The pawl that drives a pipette's rack needs a spring to press it toward the teeth, and this spring sits on the pawl's own 3.7 mm sleeve, in the 3.5 mm between the pawl's eye and the leg of the lever that carries it. Measured at rest from the sleeve's axis and from the eye's face, it pushes on the front of a shoulder 0.2 mm behind and 6.2 below, which is 2.1 mm wide, and props itself on a 2.6 mm stud of the lever, 5.3 mm behind and 2.2 below, which begins 1.5 mm out. Every press of the thumb swings the pawl 30° further against it, all day long; we need 20,000 a year.

A torsion spring suits a part that turns on a sleeve, because it needs no room beyond the sleeve and its two legs. It is wound from 0.4 mm wire of 301 stainless spring steel.

- Fitted, it has 4.9 turns on a mean diameter of 4.3 mm. A press adds about 185,000 × 0.4 × 0.524 / (2π × 4.3 × 4.86) = 295 MPa; a single turn would see nearly five times as much.
- The inside is then 3.9 mm. A press shrinks it by 0.07 mm, so it stays free on the 3.7 mm sleeve.
- The fitted pitch of 0.48 mm leaves 0.08 mm between turns, so they do not rub. The coil is 2.7 mm long and fits the 3.5 mm gap.
- Both legs are straight and 7.4 mm long. They touch the shoulder at 5.8 mm and the stud at 4.4 mm, and the rest keeps them from slipping off as the pawl swings.
- Wound to its fitted shape, with both legs just touching, the spring would not press on the pawl at rest. So the program draws it free, 30° less wound: 4.77 turns on a mean diameter of 4.38 mm. Lifting its second leg onto the stud winds it by these 30°. It then pushes on the shoulder with about 0.3 N at rest, and a full press brings the wire to 2 × 295 = 590 MPa, under a third of the roughly 2,000 MPa at which hard-drawn 301 wire this thin breaks.

The part in build123d (millimetres):

```python
"""Pawl spring, drawn free. Wound about z, the sleeve's axis, which points from the pawl's eye to the lever's leg.
z = 0 lies 0.55 mm out from the eye's face; x points backward and 20° down."""

from math import acos, asin, atan2, cos, degrees, hypot, radians, sin, tan
from build123d import *

PIVOT_Y, PIVOT_Z, SWING, PAWL_ARM = 8, 128.5, 30, 15.8
STUD_Y = -2
STUD_Z = 130.4
STUD_R = 1.3
PAWL_NOSE = (5.1, -13.4)
LUG_CORNER = (0.5, -6.2)
COVER_Y = (-4, 2.6)
LEAF_KNEE = 136
LEAF_BEND = 4
COIL_R = 2.15
COIL_WIRE = 0.4
COIL_PITCH = 0.48
COIL_LEG = 7.4
COIL_PRELOAD = 30  # degrees by which fitting winds it; the radius and pitch above are as fitted


def polar(r, angle, centre=(0, 0)):
    return centre[0] + r * cos(radians(angle)), centre[1] + r * sin(radians(angle))


PAWL_Y, PAWL_Z = polar(PAWL_ARM, 180 - SWING / 2, (PIVOT_Y, PIVOT_Z))
PAWL_L = hypot(*PAWL_NOSE)
LEAF_SUNK = (LEAF_KNEE - PAWL_Z - PAWL_NOSE[1]) * tan(radians(LEAF_BEND))
FREE_TILT, PAWL_TILT = (degrees(asin((COVER_Y[0] + sunk - PAWL_Y) / PAWL_L) - asin(PAWL_NOSE[0] / PAWL_L)) for sunk in (0, LEAF_SUNK))
COIL_FROM = PAWL_TILT + degrees(atan2(LUG_CORNER[1], LUG_CORNER[0]) + acos((COIL_R + COIL_WIRE / 2) / hypot(*LUG_CORNER)))
COIL_TO = 4 * 360 + 270 + degrees(atan2(STUD_Z - PAWL_Z, STUD_Y - PAWL_Y)
                                  + asin((COIL_R + COIL_WIRE / 2 + STUD_R) / hypot(STUD_Z - PAWL_Z, STUD_Y - PAWL_Y)))
LOOSE = (COIL_TO - COIL_FROM) / (COIL_TO - COIL_FROM - COIL_PRELOAD)  # free, the same wire makes fewer and wider turns

with BuildPart() as part:
    with BuildLine() as wire:
        coil = Helix(COIL_PITCH * LOOSE, COIL_PITCH * (COIL_TO - COIL_FROM) / 360, COIL_R * LOOSE)
        Line(coil @ 0 - (coil % 0) * COIL_LEG, coil @ 0)
        Line(coil @ 1, coil @ 1 + (coil % 1) * COIL_LEG)
    with BuildSketch(Plane(coil @ 0 - (coil % 0) * COIL_LEG, z_dir=coil % 0)):
        Circle(COIL_WIRE / 2)
    sweep(path=wire.wire())

result = part.part
```
